- Carries one motor of a small racing quadcopter. The same piece must serve all four corners; at two of them it lies turned over.
- Datum: the inner screw, x towards the motor, sizes in mm.
- Clamped between two flat plates by an M2 screw at x = 0 and an M3 screw at x = 8.3. Both screws position it.
- Motor at x = 53.4: four M2 screws on a 12 mm circle, with a 4.5 mm shaft clip turning in the middle.
- Neighbouring arms lie beyond two planes at right angles, which cross at (-14.06, 1.56). One runs at -51.3° to x, the other at 38.7°.
- Keep a 4.7 mm air vent open at (-7.0, 0.8).
- Loads at the motor: 100 N upwards in a crash, 25 N sideways without swinging out of line.
- With 17 g at the motor it should ring above 200 Hz.
- 8,000 a year, as light as possible.

The crash load and the 200 Hz limit set the section. In 3 mm carbon fibre epoxy sheet, 9.2 mm wide at the outer screw, the net section modulus is about 9.0 mm³. So 100 × 45.1 / 9.0 = 500 MPa, against 600 MPa. It rings at about 227 Hz if the root is rigid. At 2.5 mm thick it would break at about 82 N.

The 2.05 and 3.05 mm root holes fit their screws closely. Both faces have lead-ins, because the arm goes in either way up.

The root forks round the vent and ends in two flats, each 0.02 mm short of its plane. In a side knock a flat bears on the next arm with up to 25 × 45.1 / 10.7 = 105 N, and this spares the M2 screw.

The far end widens to 13.4 mm for the motor, which leaves about 1.1 mm outside each screw hole. The centre hole is 4.9 mm for the clip. Drilling and routing from sheet suit this flat shape.

The part in CadQuery (millimetres):

```python
"""Arm."""

import math
import cadquery as cq

ARM_T = 3
M2_HOLE = 2.2
M2_CLOSE, M3_CLOSE = 2.05, 3.05  # in arms and main plate, where the screws serve as dowels
LEAD_IN = 0.3
WHEELBASE = 135
MOTOR_BEARING = 50  # degrees from the frame's long axis
STACK_PITCH = 20  # 20 x 20 mm M2 flight controller pattern
STACK = STACK_PITCH / 2
MOTOR_X = WHEELBASE / 2 * math.cos(math.radians(MOTOR_BEARING))
MOTOR_Y = WHEELBASE / 2 * math.sin(math.radians(MOTOR_BEARING))
ARM_ANGLE = math.degrees(math.atan2(MOTOR_Y - STACK, MOTOR_X - STACK))
ARM_REACH = math.hypot(MOTOR_X - STACK, MOTOR_Y - STACK)
CLAMP_PITCH = 8.3  # stack screw to arm screw


def from_frame(corners):
    """Corners in the frame's coordinates, measured along and across the rear right arm."""
    c, s = math.cos(math.radians(ARM_ANGLE)), math.sin(math.radians(ARM_ANGLE))
    return [((x - STACK) * c + (y - STACK) * s, (y - STACK) * c - (x - STACK) * s, r) for x, y, r in corners]


def flipped(corners):
    """The same corners on the other side of the x axis, in reverse order."""
    return [(x, -y, r) for x, y, r in reversed(corners) if y]


ROOT_HOLES = [(0, M2_CLOSE), (CLAMP_PITCH, M3_CLOSE)]
MOTOR_CIRCLE = 12  # 13xx to 15xx motors: four M2 on a 12 mm circle
MOTOR_RELIEF_D = 4.9
ROOT_HALF, NECK_HALF = 4.7, 4.3
ROOT_L = 2  # stack screw to where the root spreads
FLAT_FROM, FLAT_TO_X, FLAT_TO_Y = 3.5, 8, 6.8
FLAT_SHY = 0.02  # off the centre plane, the finish pass's tolerance; the flats still meet before the stack screw bears
FORK_DEPTH, FORK_R, FLAT_R = 5, 2.4, 0.4
ROOT_FORK = [
    (FLAT_TO_X, FLAT_SHY, FLAT_R), (FLAT_FROM, FLAT_SHY, FLAT_R), (FLAT_FROM + FORK_DEPTH, FORK_DEPTH, FORK_R),
    (FORK_DEPTH, FLAT_FROM + FORK_DEPTH, FORK_R), (FLAT_SHY, FLAT_FROM, FLAT_R), (FLAT_SHY, FLAT_TO_Y, FLAT_R),
]
MOTOR_PAD = [(-9, NECK_HALF, 10), (-3.8, 6.9, 3), (0, 5.8, 3), (3.8, 6.7, 4), (10.7, 4.4, 3), (11.5, 0, 12)]
ARM_END = [(ARM_REACH + x, y, r) for x, y, r in MOTOR_PAD]
ARM_OUTLINE = [*from_frame(ROOT_FORK), (-ROOT_L, ROOT_HALF, 10), *ARM_END, *flipped(ARM_END)]


def profile(corners):
    """The closed outline through a ring of corners, each rounded to its own radius."""
    points = [cq.Vector(x, y, 0) for x, y, _ in corners]
    arcs = []
    for i, (_, _, r) in enumerate(corners):
        corner = points[i]
        back = (points[i - 1] - corner).normalized()
        ahead = (points[(i + 1) % len(points)] - corner).normalized()
        half = back.getAngle(ahead) / 2
        setback = r / math.tan(half)
        middle = corner + (back + ahead).normalized() * (r / math.sin(half) - r)
        arcs.append((corner + back * setback, middle, corner + ahead * setback))

    first = arcs[-1][2]
    outline = cq.Workplane("XY").moveTo(first.x, first.y)
    for start, middle, end in arcs:
        outline = outline.lineTo(start.x, start.y).threePointArc((middle.x, middle.y), (end.x, end.y))
    return outline.close()


arm = profile(ARM_OUTLINE).extrude(ARM_T)

# Lead-ins on both faces, as an arm goes in either way up
top = cq.Workplane("XY", origin=(0, 0, ARM_T))
bottom = cq.Workplane(cq.Plane(origin=(0, 0, 0), xDir=(1, 0, 0), normal=(0, 0, -1)))
for x, d in ROOT_HOLES:
    for side in (top, bottom):
        arm = arm.copyWorkplane(side).pushPoints([(x, 0)]).cskHole(d, d + 2 * LEAD_IN, 90)

arm = (
    arm.copyWorkplane(cq.Workplane("XY", origin=(ARM_REACH, 0, ARM_T)))
    .pushPoints([(0, 0)])
    .hole(MOTOR_RELIEF_D)
    .polarArray(MOTOR_CIRCLE / 2, 45, 360, 4)
    .hole(M2_HOLE)
)

result = arm
```
